The side guard of our pallet machine is a 3 mm steel sheet that ends in a half circle of 107 mm radius, at shin height where the operator stands. Behind it is a space 92 mm deep, up to the side of a beam. A carriage runs in that space. Seen from the end it is open, and a hand could get in.

Please close the rounded end. Take the circle's centre as datum. The carriage stops 7 mm short of it, so nothing may reach past the centre toward the carriage. The beam ends there too: its cap reaches 3 mm beyond the centre, away from the carriage. The carriage's track lies on top of the beam and ends level with the centre. It stands 24 mm out from the beam's side, at the height of the sheet's upper edge. The closure should follow the sheet's outline and leave no more than 15 mm beside the beam. It will be kicked and knocked by timber. Two per machine, 120 a year.

A strip rolled to a half circle covers the end from the front and follows the sheet's outline at 107 mm radius. It stops 2 mm short of the diameter, so it stays 9 mm clear of the carriage. Ending on the diameter, its upper end would touch the end of the track, over 12 mm of its width.

The strip is 80 mm wide, and a half disc of 3 mm sheet is welded to its free edge. Of the 92 mm depth that leaves 9 mm beside the beam, within your 15 mm.

The strip alone wouldn't keep a hand out. The beam ends at the circle's centre, so the rim's side toward the beam would be open beyond it: a half-moon 101 mm by 208 mm, through which a hand could reach round the beam's end to the carriage. The half disc closes it. It is 107 mm in radius and ends 2 mm short of the diameter like the strip. Both ends are alike, so the same rim, turned over, fits the other side of the machine.

Two ways in are left, and the rim can't close them. The sheet's lower flange begins 30 mm past the centre, toward the carriage, so a slot 32 mm by 92 mm stays open from below, and a flat hand can get in. The rim may not reach past the centre. I ask the sheet's designer to begin the flange 10 mm past the centre, which leaves 12 mm.

The other is from above. Between the track and the sheet's upper edge the space is open, 68 mm wide, and a hand fits in there too. The carriage runs through this gap, so a fixed cover can't close it. Please settle with the machine's designer how hands are kept out of it while the carriage moves.

I use 3 mm S235, the same thickness as the sheet, so both edges take the same weld. The curve makes it stiff against knocks. The strip's blank is a plain rectangle: the middle of the wall lies at 105.5 mm radius, so a full half circle takes 331 mm, and the strip 327 mm with both ends 2 mm short. It is cut by laser, rolled and tumbled. The half disc is cut and tumbled too, and welded on. The rim is then welded behind the sheet and painted with it.

The part in CadQuery (millimetres):

```python
"""Guard rim."""

import cadquery as cq

TUBE = 80
BEAM_TUBE = (TUBE, 200, 6)
BEAM_TOP = -15
BEAM_BOTTOM = BEAM_TOP - BEAM_TUBE[1]
GUARD_T = 3
GUARD_TOP = 2
GUARD_BOTTOM = BEAM_BOTTOM + GUARD_T  # lower edge of the sheet's rounded end
GUARD_R = (GUARD_TOP - GUARD_BOTTOM) / 2
RIM_W = 80
TRACK_GAP = 2  # from the rim to the end of the track, which is level with the circle's centre


rim = (
    cq.Workplane("XY", origin=(0, 0, -RIM_W / 2))
    .circle(GUARD_R)
    .circle(GUARD_R - GUARD_T)
    .extrude(RIM_W)
)
# the half disc, on the edge toward the beam
disc = cq.Workplane("XY", origin=(0, 0, -RIM_W / 2 - GUARD_T)).circle(GUARD_R).extrude(GUARD_T)

track_side = cq.Workplane("XY", origin=(-TRACK_GAP, 0, 0)).box(
    2 * GUARD_R, 3 * GUARD_R, 2 * RIM_W, centered=(False, True, True)
)

result = rim.union(disc).cut(track_side)
```
